Pruning shears need a lever that carries the cutting edge and the fingers' handle, 60,000 a year, used outdoors. From the pivot axis, with x toward the handles and z = 0 at the shear plane, it lies below a hook whose edge runs through (-62, 3), (-33, -10) and (-14, -1) when shut, and turns 34° on a 7.96 mm bolt whose head bears at z = -4, between two stops on the hook's straight shoulder, 9 mm out on a 45° ray; when open, the hook's 2 mm wire notch stands at 135°, its root 8.3 mm out. A spring seats at (30.2, -12.8), facing its other seat on the hook at (28.6, 8) when shut, a 3 mm latch rivet at (18.6, -15.8) needs 8 mm of clamped metal and a face 5.3 mm pivot-side to halt the latch, and a 300 N squeeze arrives 110 mm out through a 15 mm thick plastic handle.

The edge must be hard while the arm stays tough, so this is one C45 forging, induction hardened from tip to heel and chrome plated. The convex edge ends about 2 mm or more behind the hook's when shut. Its 22° bevel is on the back, and the shear face curves 0.2 mm toward the hook by the tip, so the edges rub where they cross.

The 8.00 mm bore leaves 0.04 mm of running play. Two milled heel flats, 34° apart, meet the hook's shoulder. With contact centred 8 mm out, 300 N × 110 mm puts 4.1 kN on the shut flat, about 100 MPa over 10 × 4 mm.

A land standing 4 mm above the shear plane gives the rivet its 8 mm, and its front face halts the latch. The spring sits on a drafted peg in the forging's parting. Behind it, a core up to 7 mm thick leaves 4 mm of plastic on each side where the handle is 15 mm thick, 2.5 mm at its tail, and 1.8 mm over the 8 mm neck at its mouth.

The model, in FreeCAD:

```python
"""Blade lever."""

import math
import FreeCAD as App
import Part
from FreeCAD import Vector

BORE_D, BORE_MOUTH_D = 8, 9
OPENING = 34  # degrees: takes a 20 mm branch, and spreads the grips to 90 at the middle finger
DRAFT = 7  # of the forgings
SHOULDER_ANGLE, SHOULDER_AT = 45, 9  # the stop on the hook lever's back
NOTCH_W, NOTCH_L, NOTCH_ROOT, NOTCH_ANGLE = 2, 8, 8.3, 101  # the wire cutter
BLADE_T, BEVEL = 4, 22
BLADE_SET, SET_FROM, SET_TO = 0.2, -15, -64  # the hollow shear face curves toward the hook between these x: the edges rub with 20 to 35 N
SET_R = (SET_FROM - SET_TO) ** 2 / (2 * BLADE_SET)
SPINE_ARC, TIP_R = [(-65.3, 3.2), (-36, 3.7), (-8, 8.6)], 1.4
EDGE_ARC, ROOT_R = [SPINE_ARC[0], (-34, -13.8), (-10, -10.2)], 8  # it stays behind the hook while the jaws are latched
BEVEL_Z, BEVEL_W = BLADE_SET + 0.1, 12  # the bevel starts above the shear face, so that the edge comes out sharp
BEVEL_END, BEVEL_OUT_R, BEVEL_OUT = 0.89, 6, 100  # at this share of the edge the bevel turns out of the blade and fades
OPEN_FLAT, SHUT_FLAT, HEEL_R, FLAT_END_R = 11, 13.5, 18, 1  # the milled heel: how far the cut runs along each stop flat, and its radii
NECK_CORNER, NECK_R = (18.3, -8.5), 3.5
BLADE_BACK = [(-3.4, 10.5), (4.6, 9.8), (17, -2.6), (19.3, -7.2), (23.4, -7.2), (24.2, -10.6), (26.3, -11.6), (26.8, -13.6),
              (32, -14.2), (39, -18), (33, -29.4)]  # heel and neck, as forged
LAND_ANGLE, LAND_AT, LAND_T, LAND_ROUND, ROUND_FROM = -20, 17.6, BLADE_T, 1.5, -5.5  # the raised land that carries the latch
PANEL_AT, PANEL_L, PANEL_W, PANEL_ANGLE, PANEL_DEPTH = (-29.7, -1.1), 24, 6, 6.5, 0.4
LOWER_ROWS = [
    (35.9, -13, 25.2, -27.1, 5.8, 0.9), (38.3, -12.3, 28.5, -29.1, 6, 0.9), (41.3, -11, 33, -31.5, 6.2, 0.9), (44, -10.1, 37, -33.5, 6.3, 0.9),
    (46, -9.8, 39.8, -34.3, 6.4, 0.9), (48, -9.7, 42.3, -32.8, 6.5, 0.8), (50.5, -9.6, 45, -29.4, 6.7, 0.7), (53.5, -9.5, 49.5, -26.4, 6.9, 0.6),
    (58, -9.4, 56.5, -24.4, 7.2, 0.4), (63, -9.4, 62.5, -25, 7.4, 0.3), (67.5, -9.6, 67, -25.8, 7.5, 0.3), (72, -9.9, 71, -24.9, 7.5, 0.3),
    (78.5, -10.7, 77, -23.8, 7.5, 0.3), (85.5, -11.8, 83.5, -24.6, 7.5, 0.3), (91, -12.8, 88.5, -26.2, 7.5, 0.3), (95.5, -13.7, 92.5, -27.3, 7.5, 0.3),
    (101, -15, 98, -27.2, 7.5, 0.3), (108.5, -17.3, 105, -28.5, 7.4, 0.3), (115, -19.7, 111, -30.9, 7.3, 0.3), (120.5, -22, 116, -33.4, 7.1, 0.3),
    (125.5, -24.4, 121, -34.1, 7, 0.3), (131.5, -27.8, 126.5, -35.6, 6.7, 0.3), (136.5, -31.5, 131.5, -38.4, 6.3, 0.3), (140.2, -35.4, 135.5, -40.8, 5.6, 0.2),
]
LOWER_NECK = (35, -18, 30, -25.5, 3, 0.6)
GRIP_DOME = 5.8
SECTIONS = 60
GRIP_WALL, CORE_T = 2.5, 7
PIN_D = 2.5
PIN_SEAT = 1.2
LOWER_PIN = (118, -27.6)
SPRING_FROM, SPRING_TO = (30.2, -12.8), (28.6, 8)
SPRING_ANGLE = math.degrees(math.atan2(SPRING_TO[1] - SPRING_FROM[1], SPRING_TO[0] - SPRING_FROM[0]))
PEG = [(-3, 0), (-3, 3.3), (-0.25, 3.3), (0.05, 2.2), (4.5, 1.5), (5, 0)]  # length and radius of a drafted seat and its peg
RIVET_AT = (18.6, -15.8)
RIVET_HOLE_D = 3.1

UP = Vector(0, 0, 1)


def polar(r, angle, centre=(0, 0)):
    return centre[0] + r * math.cos(math.radians(angle)), centre[1] + r * math.sin(math.radians(angle))


def toward(start, target, distance):
    """The point at a distance from the start, on the way to the target."""
    return start + (target - start).normalize() * distance


def slot(length, width, angle, centre):
    """The outline of a slot, as long as given over its round ends."""
    half, r = (length - width) / 2, width / 2
    outline = Part.Wire([
        Part.LineSegment(Vector(-half, -r, 0), Vector(half, -r, 0)).toShape(),
        Part.Arc(Vector(half, -r, 0), Vector(half + r, 0, 0), Vector(half, r, 0)).toShape(),
        Part.LineSegment(Vector(half, r, 0), Vector(-half, r, 0)).toShape(),
        Part.Arc(Vector(-half, r, 0), Vector(-half - r, 0, 0), Vector(-half, -r, 0)).toShape(),
    ])
    return outline.rotated(Vector(), UP, angle).translated(centre)


def handle_section(row, draft):
    """A rounded section between two points of the outline, widest at the parting."""
    x0, y0, x1, y1, half, square = row
    a, b = Vector(x0, y0, 0), Vector(x1, y1, 0)
    flank, crown = (0.65 + 0.85 * square) * half, (1.275 - 0.425 * square) * half
    lean = (b - a).normalize() * (flank * math.tan(math.radians(draft)))
    inward = lean + (b - a) * ((1 - square) / 4)
    edges = []
    for up in (Vector(0, 0, 1), Vector(0, 0, -1)):
        curve = Part.BezierCurve()
        curve.setPoles([a, a + lean + up * flank, a + inward + up * crown, b - inward + up * crown, b - lean + up * flank, b])
        edges.append(curve.toShape())
    return Part.Wire(edges)


def handle(rows, draft, dome):
    """A smooth body along two rails through the rows, closed by a dome after the last one."""
    before, last = [Vector((r[0] + r[2]) / 2, (r[1] + r[3]) / 2, 0) for r in rows[-2:]]
    ahead, side, end = (last - before).normalize() * dome, Vector(*rows[-1][:2]) - last, []
    for along, size in (polar(1, angle) for angle in (62, 42, 24, 8)):
        a, b = last + ahead * along + side * size, last + ahead * along - side * size
        end.append((a.x, a.y, b.x, b.y, rows[-1][4] * size, rows[-1][5]))
    upper = [Vector(r[0], r[1], r[4]) for r in rows + end]
    lower = [Vector(r[2], r[3], r[5]) for r in rows + end]
    run = [0.0]
    for a, b, c, d in zip(upper, upper[1:], lower, lower[1:]):
        run.append(run[-1] + ((b - a).Length + (d - c).Length) / 2)
    rails = []
    for points in (upper, lower):
        rail = Part.BSplineCurve()
        rail.interpolate(Points=points, Parameters=run)
        rails.append(rail)
    steps = [[rail.value(run[-1] * k / SECTIONS) for rail in rails] for k in range(SECTIONS + 1)]
    return Part.makeLoft([handle_section((a.x, a.y, b.x, b.y, a.z, b.z), draft) for a, b in steps], True, False, False, 8)


def mould_pin(at):
    """The pin that stands in a grip's mould and seats in the back of its core."""
    return Part.makeCone(PIN_D / 2, PIN_D / 2 + CORE_T * math.tan(math.radians(DRAFT)), CORE_T,
                         Vector(*at, PIN_SEAT - CORE_T / 2), Vector(0, 0, -1))


def core(neck, rows, pin):
    """The steel inside a grip: it grows out of the lever's neck and follows the grip at one wall's depth, square to its outline."""
    inner = []
    for before, row, after in zip(rows[:1] + rows, rows, rows[1:] + rows[-1:]):
        x0, y0, x1, y1, half, square = row
        across = Vector(x1 - x0, y1 - y0, 0).normalize()
        a, b = (across * (GRIP_WALL / across.cross((Vector(*after[k:k + 2]) - Vector(*before[k:k + 2])).normalize()).Length)
                for k in (0, 2))
        inner.append((x0 + a.x, y0 + a.y, x1 - b.x, y1 - b.y, min(half - GRIP_WALL, CORE_T / 2), square))
    return handle([neck, *inner], DRAFT, GRIP_DOME - GRIP_WALL).cut(mould_pin(pin))


def peg(seat, angle):
    """A spring seat with its peg, lying in the parting."""
    profile = Part.Face(Part.makePolygon([Vector(x, 0, r) for x, r in PEG + PEG[:1]]))
    return (
        profile.revolve(Vector(), Vector(1, 0, 0), 360)
        .rotated(Vector(), UP, angle)
        .translated(Vector(*seat, 0))
    )


def slope_cut(path, z, slope, left, right):
    """What lies below a slope that follows a path at height z and falls from its right to its left."""
    fall = math.tan(math.radians(slope))
    high, low = (right, z + right * fall), (-left, z - left * fall)
    first = path.Edges[0]
    start = first.valueAt(first.FirstParameter)
    across = first.tangentAt(first.FirstParameter).cross(UP)
    corners = [start + across * x + UP * y for x, y in (high, low, (high[0], low[1]), high)]
    return path.makePipeShell([Part.makePolygon(corners)], True, False)


def lap(angle, at, z):
    """The room for the other lever: all that lies above z, up to a straight shoulder square to a ray from the pivot."""
    return Part.makeBox(at + 100, 120, 10, Vector(-100, -60, z)).rotated(Vector(), UP, angle)


def wire_notch(angle):
    centre = Vector(*polar(NOTCH_ROOT + NOTCH_L / 2, angle), -2 * BLADE_T)
    return Part.Face(slot(NOTCH_L, NOTCH_W, angle, centre)).extrude(Vector(0, 0, 4 * BLADE_T))


def blade_heel():
    """The milled heel: two flats that meet the hook lever's shoulder, one with the jaws open and one with them shut."""
    shut, opened = SHOULDER_ANGLE, SHOULDER_ANGLE + OPENING
    corners = [polar(OPEN_FLAT, opened + 90, polar(SHOULDER_AT, opened)),
               polar(SHOULDER_AT / math.cos(math.radians(OPENING / 2)), (shut + opened) / 2),
               polar(SHUT_FLAT, shut - 90, polar(SHOULDER_AT, shut)), NECK_CORNER, (BLADE_BACK[4][0] + 1, NECK_CORNER[1])]
    outline = [*corners, (corners[-1][0], corners[0][1] + 5), corners[0]]
    heel = Part.Face(Part.makePolygon([Vector(*p, -2 * BLADE_T) for p in outline])).extrude(Vector(0, 0, 4 * BLADE_T))
    for corner, r in zip(corners[1:4], (HEEL_R, FLAT_END_R, NECK_R)):
        heel = heel.makeFillet(r, [e for e in heel.Edges if (e.CenterOfMass - Vector(*corner, 0)).Length < 1e-4])
    return heel


def blade_outline():
    edge, spine = [Part.Circle(*[Vector(*p, 0) for p in arc]) for arc in (EDGE_ARC, SPINE_ARC)]
    tip, root = Vector(*EDGE_ARC[0], 0), Vector(*EDGE_ARC[-1], 0)

    # the tip's rounding lies inside the edge's circle and outside the spine's
    between = spine.Center - edge.Center
    inside, outside = edge.Radius - TIP_R, spine.Radius + TIP_R
    along = (between.Length ** 2 + inside ** 2 - outside ** 2) / (2 * between.Length)
    heading = (spine.Center - edge.Center).normalize()
    tip_centre = edge.Center + heading * along + UP.cross(heading) * math.sqrt(inside ** 2 - along ** 2)

    # the root's rounding lies outside the edge's circle and below the neck
    heading = (Vector(*BLADE_BACK[-1], 0) - root).normalize()
    below = heading.cross(UP) * ROOT_R
    offset = root + below - edge.Center
    back = offset.dot(heading)
    root_centre = root + below + heading * (math.sqrt(back ** 2 - offset.dot(offset) + (edge.Radius + ROOT_R) ** 2) - back)

    edge_from = toward(edge.Center, tip_centre, edge.Radius)
    edge_to = toward(edge.Center, root_centre, edge.Radius)
    spine_to = toward(spine.Center, tip_centre, spine.Radius)
    neck_from = root_centre - below
    spine_from = Vector(*SPINE_ARC[-1], 0)
    return Part.Wire([
        Part.Arc(edge_from, Vector(*EDGE_ARC[1], 0), edge_to).toShape(),
        Part.Arc(edge_to, toward(root_centre, root, ROOT_R), neck_from).toShape(),
        *Part.makePolygon([neck_from, *[Vector(*p, 0) for p in BLADE_BACK[::-1]], spine_from]).Edges,
        Part.Arc(spine_from, Vector(*SPINE_ARC[1], 0), spine_to).toShape(),
        Part.Arc(spine_to, toward(tip_centre, tip, TIP_R), edge_from).toShape(),
    ])


def bevel_path():
    """The edge from the tip, and the turn in which its bevel runs out."""
    edge = Part.Arc(*[Vector(*p, 0) for p in EDGE_ARC]).toShape()
    half_way, end_at = [edge.getParameterByLength(edge.Length * share) for share in (BEVEL_END / 2, BEVEL_END)]
    middle, end, along = edge.valueAt(half_way), edge.valueAt(end_at), edge.tangentAt(end_at)
    heading = math.degrees(math.atan2(along.y, along.x))
    centre = polar(BEVEL_OUT_R, heading - 90, (end.x, end.y))
    return Part.Wire([
        Part.Arc(Vector(*EDGE_ARC[0], 0), middle, end).toShape(),
        Part.Arc(end, Vector(*polar(BEVEL_OUT_R, heading + 90 - BEVEL_OUT / 2, centre), 0),
                 Vector(*polar(BEVEL_OUT_R, heading + 90 - BEVEL_OUT, centre), 0)).toShape(),
    ])


def bevel(z):
    return slope_cut(bevel_path(), z, BEVEL, BEVEL_W, 1)


def set_rise(x):
    return (x - SET_FROM) ** 2 / (2 * SET_R)


def blade_set():
    """All that lies above the blade's shear face, which curves toward the hook."""
    past = SET_TO - 5
    middle = (SET_FROM + past) / 2
    start, end = Vector(SET_FROM, -60, 0), Vector(past, -60, set_rise(past))
    outline = Part.Wire([
        Part.Arc(start, Vector(middle, -60, set_rise(middle)), end).toShape(),
        *Part.makePolygon([end, Vector(past, -60, 8), Vector(60, -60, 8), Vector(60, -60, 0), start]).Edges,
    ])
    return Part.Face(outline).extrude(Vector(0, 120, 0))


def panel():
    """The sunken panel in the blade."""
    height = 2 * LAND_T
    spread = 2 * height * math.tan(math.radians(DRAFT))
    return Part.makeLoft([
        slot(PANEL_L, PANEL_W, PANEL_ANGLE, Vector(*PANEL_AT, -PANEL_DEPTH)),
        slot(PANEL_L + spread, PANEL_W + spread, PANEL_ANGLE, Vector(*PANEL_AT, height - PANEL_DEPTH)),
    ], True, True)


def blade_body():
    """The blade lever before the lap, the heel, the bevel and the holes are cut."""
    parting = blade_outline()
    back = parting.makeOffset2D(-BLADE_T * math.tan(math.radians(DRAFT)), 2).Wires[0]
    plate = Part.makeLoft([parting, back.translated(Vector(0, 0, -BLADE_T))], True)
    neck_side = Part.makeBox(100, 200, 200, Vector(ROUND_FROM, -100, -100))
    neck, jaw = plate.common(neck_side), plate.cut(neck_side)
    rounded = [e for e in neck.Edges
               if abs(e.CenterOfMass.z + BLADE_T) < 1e-4 and e.CenterOfMass.x > 0 and e.CenterOfMass.y < RIVET_AT[1]]
    land = neck.makeFillet(LAND_ROUND, rounded).fuse(jaw).mirror(Vector(), UP)
    return (
        plate.fuse(land)
        .fuse(core(LOWER_NECK, LOWER_ROWS[2:], LOWER_PIN))
        .fuse(peg(SPRING_FROM, SPRING_ANGLE))
    )


def make_blade_lever():
    bore = Part.makeCylinder(BORE_D / 2, 4 * BLADE_T, Vector(0, 0, -2 * BLADE_T))
    mouth = Part.makeCone(BORE_MOUTH_D / 2, 0, BORE_MOUTH_D / 2, Vector(0, 0, -BLADE_T))
    rivet_hole = Part.makeCylinder(RIVET_HOLE_D / 2, 4 * BLADE_T, Vector(*RIVET_AT, -2 * BLADE_T))
    return (
        blade_body()
        .cut(blade_set().common(lap(LAND_ANGLE, LAND_AT, -1)))
        .cut(bevel(BEVEL_Z))
        .cut(panel())
        .cut(blade_heel())
        .cut(wire_notch(NOTCH_ANGLE + OPENING))
        .cut(bore)
        .cut(rivet_hole)
        .cut(mouth)
        .removeSplitter()
    )


result = make_blade_lever()
Part.show(result)
```
